- Purpose: a hand lever that drives the trimming blade of a cable tie tool.
- Datum: the lever's own pivot, tool at rest, "ahead" toward the nose.
- It straddles the base handle, 16.5 mm wide, whose back lies 7.5 mm below the pivot and falls 7.5° toward the rear. That back is the only place to stop the lever, both ways.
- Drive pin: 5.4 mm behind and 13.3 mm above the pivot. It carries a sleeve 16.5 mm long and must move at least 5 mm ahead.
- Both pins are rivets with a 4.7 mm shank, a 4.8 mm collar on it under the head, 1.8 mm long, a 3.7 mm tail and 20.7 mm between head and rolled ring.
- Force: 1,100 N at the sleeve, from no more than 250 N at the lever's end; allow 15% for friction.
- Painted surfaces rub if they touch. Damp sites.
- Quantity: 50,000 a year.

The drive pin is 14.4 mm from the pivot, so with friction 250 N needs a lever of at least 1,100 × 14.4 × 1.15 / 250 = 73 mm. I make it 84 mm, which brings the hand force down to about 215 N.

A U-channel in 1.8 mm S355 sheet holds both pins in double support. At 20.7 mm outside it is 17.1 mm inside, which leaves 0.3 mm a side for the paint and the scatter of the bends. One cheek has 5 mm holes for the shanks, the other 4 mm holes for the tails.

The channel's back makes both stops. Its front edge, 6.8 mm ahead of the pivot along the lever, meets the base handle when the lever is open, and its rear end meets it after 24° of swing. The pin then has moved 5.9 mm ahead. The cheeks rise only round the two pins and taper toward the grip. A progressive die pierces, notches and forms the piece.

CAD program (CadQuery, mm):

```python
"""Cutter lever.

The origin is the lever's pivot and x runs along the lever to its rear end, which at rest dips by 29.5° (LEVER_ANGLE).
LEVER_PIN and DRIVE_PIN are measured from the tool's main pivot, at rest; BASE_BACK too, but square to the base handle's back.
"""

from math import cos, radians, sin
import cadquery as cq

SHEET = 1.8
HANDLE_W = 16.5
SIDE_PLAY = 0.3  # between nested walls, with room for the coat
LEVER_W = HANDLE_W + 2 * (SIDE_PLAY + SHEET)
UNTRIMMED = 40  # a channel's walls are drawn this high, then trimmed to its outline
LEVER_PIN = (-31, -14)
DRIVE_PIN = (-25.6, -0.7)
PIN_HOLE, PIN_TAIL = 5, 4
BASE_ANGLE = -7.5
BASE_BACK = -25.4
LEVER_ANGLE, LEVER_BACK, LEVER_R, LEVER_END = -29.5, -12.6, 6, 84
LEVER_CHEEK = [(-13.4, 21.2, 7.3), (1.6, 21.2, 7.3), (8.7, 3.5, 18), (LEVER_END, -7.2, 4.2)]


def turned(x, y, angle):
    """A point turned about the origin."""
    c, s = cos(radians(angle)), sin(radians(angle))
    return x * c - y * s, x * s + y * c


LEVER_AT = turned(*LEVER_PIN, -BASE_ANGLE)
DRIVE_AT = turned(DRIVE_PIN[0] - LEVER_PIN[0], DRIVE_PIN[1] - LEVER_PIN[1], -LEVER_ANGLE)
LEVER_OPEN, BACK_DEPTH, LEVER_DEPTH = radians(BASE_ANGLE - LEVER_ANGLE), LEVER_AT[1] - BASE_BACK, -LEVER_BACK - SHEET
LEVER_FRONT = (BACK_DEPTH - LEVER_DEPTH * cos(LEVER_OPEN)) / sin(LEVER_OPEN)
LEVER_EDGE = [(LEVER_FRONT, LEVER_BACK + LEVER_R + 2, 10), *LEVER_CHEEK]


def outline(corners):
    """A polygon block with a radius of its own at each corner."""
    block = cq.Workplane().polyline([(x, y) for x, y, _ in corners]).close().extrude(LEVER_W, both=True)
    for x, y, radius in corners:
        if radius:
            block = block.edges(cq.selectors.NearestToPointSelector((x, y, 0))).fillet(radius)
    return block


def u_shape(inset):
    """A filled U along x; inset is 0 for a channel's outside and SHEET for its inside."""
    back = LEVER_BACK + inset
    return (
        cq.Workplane(origin=(0, back, 0))
        .box(2 * LEVER_END, UNTRIMMED - back, LEVER_W - 2 * inset, centered=(True, False, True))
        .edges("|X and <Y")
        .fillet(LEVER_R - inset)
    )


def rivet_holes(*places):
    heads = cq.Workplane().pushPoints(places).circle(PIN_HOLE / 2).extrude(LEVER_W)
    tails = cq.Workplane().pushPoints(places).circle(PIN_TAIL / 2).extrude(LEVER_W, both=True)
    return heads.union(tails)


lever = (
    u_shape(0)
    .cut(u_shape(SHEET))
    .intersect(outline([(LEVER_FRONT, LEVER_BACK, 0), *LEVER_EDGE, (LEVER_END, LEVER_BACK, 0)]))
    .cut(rivet_holes((0, 0), DRIVE_AT))
)

result = lever
```
